Shaft for a small motor's rotor, turning at about 5,850 rpm both ways with a worm on its front end.

Distances from the front tip:
- Worm: 0 to 16.3 mm, bore 3.98 mm, pressed on last. It should grip only over its rear 5.3 mm.
- Ball bearing, 4 mm bore: 16.3 to 21.3 mm.
- Spacer, bore 3.99 mm, pressed: 21.3 to 24.2 mm.
- Laminated core, bore 4.02 mm, pushed on from the front: 29.2 to 56.2 mm. It must not slip.
- Commutator, 3 mm bore, bonded: 61.2 to 71.6 mm.
- Bush, 3 mm bore: 72.3 to 76.3 mm.
- The rear tip must show through a 4.8 mm hole that ends at 77.3 mm, to be supported in the press.

Load at 5.6 mm, at 4.05 mm radius: thrust up to 250 N in a short stall, with 91 N pushing sideways. 200,000 a year.

Small steps on a 78 mm shaft can be cold formed from wire with no chips. I use 420 stainless, which hardens, and grind the journals afterwards.

The worm's overhang decides the front diameter. In a stall the moment at the bearing's middle is 91 x 13.2 + 250 x 4.05 = 2,200 N mm, or about 350 MPa on 4 mm, which hardened steel bears.

The first 11 mm are 3.97 mm, so the worm slides there and grips only on the 4.005 mm behind. That diameter also seats bearing and spacer. The core passes over it and tightens on a knurl of 4.08 mm, 7 mm long, near the core's rear end, so the press stroke is short.

At 61.2 mm the shaft steps down to 2.97 mm for commutator and bush. A 2.5 mm tip passes out through the rear hole.

The part in OpenSCAD (millimetres):

```openscad
// Rotor shaft.

$fn = 96;

WORM_L = 11;
MOTOR_L = 57;
TAIL_H = 2.3;
TAIL_OUT = 0.7;
ROTOR_SHAFT_D = 4.005;  // 4 k5 under the ball bearing
ROTOR_SHAFT_L = 78;
JOURNAL_D = 2.97;
STEP_CHAMFER = 0.4;
WORM_PILOT_D = 3.97;  // the worm is tight under its hub only
KNURL_D = 4.08;  // the core slides on from the front and is tight on this knurl only
KNURL_L = 7;
KNURL_S = 30;
TIP_D = 2.5;
TIP_L = 1.6;
TIP_CHAMFER = 0.3;
CORE_L = 27;
CORE_S = 11.2;
END_TURNS = 5;
SLEEVE_L = END_TURNS;
COMM_S = CORE_S + CORE_L + SLEEVE_L;
TIP_S = MOTOR_L + TAIL_H + TAIL_OUT - ROTOR_SHAFT_L;
ROTOR_DIAMETERS = [WORM_PILOT_D, ROTOR_SHAFT_D, KNURL_D, ROTOR_SHAFT_D, JOURNAL_D, TIP_D];
ROTOR_STEPS = [0, WORM_L, KNURL_S - TIP_S, KNURL_S + KNURL_L - TIP_S, COMM_S - TIP_S, ROTOR_SHAFT_L - TIP_L, ROTOR_SHAFT_L];

module shaft() {
    r = ROTOR_DIAMETERS / 2;
    z = ROTOR_STEPS;
    rotate_extrude()
        polygon([
            [0, z[0]],
            [r[0] - TIP_CHAMFER, z[0]],
            [r[0], z[0] + TIP_CHAMFER],
            [r[0], z[1]],
            [r[1], z[1]],
            [r[1], z[2]],
            [r[2], z[2]],  // the knurl is drawn plain
            [r[2], z[3]],
            [r[3], z[3]],
            [r[3], z[4] - STEP_CHAMFER],
            [r[3] - STEP_CHAMFER, z[4]],
            [r[4], z[4]],
            [r[4], z[5]],
            [r[5], z[5]],
            [r[5], z[6] - TIP_CHAMFER],
            [r[5] - TIP_CHAMFER, z[6]],
            [0, z[6]]
        ]);
}

shaft();
```
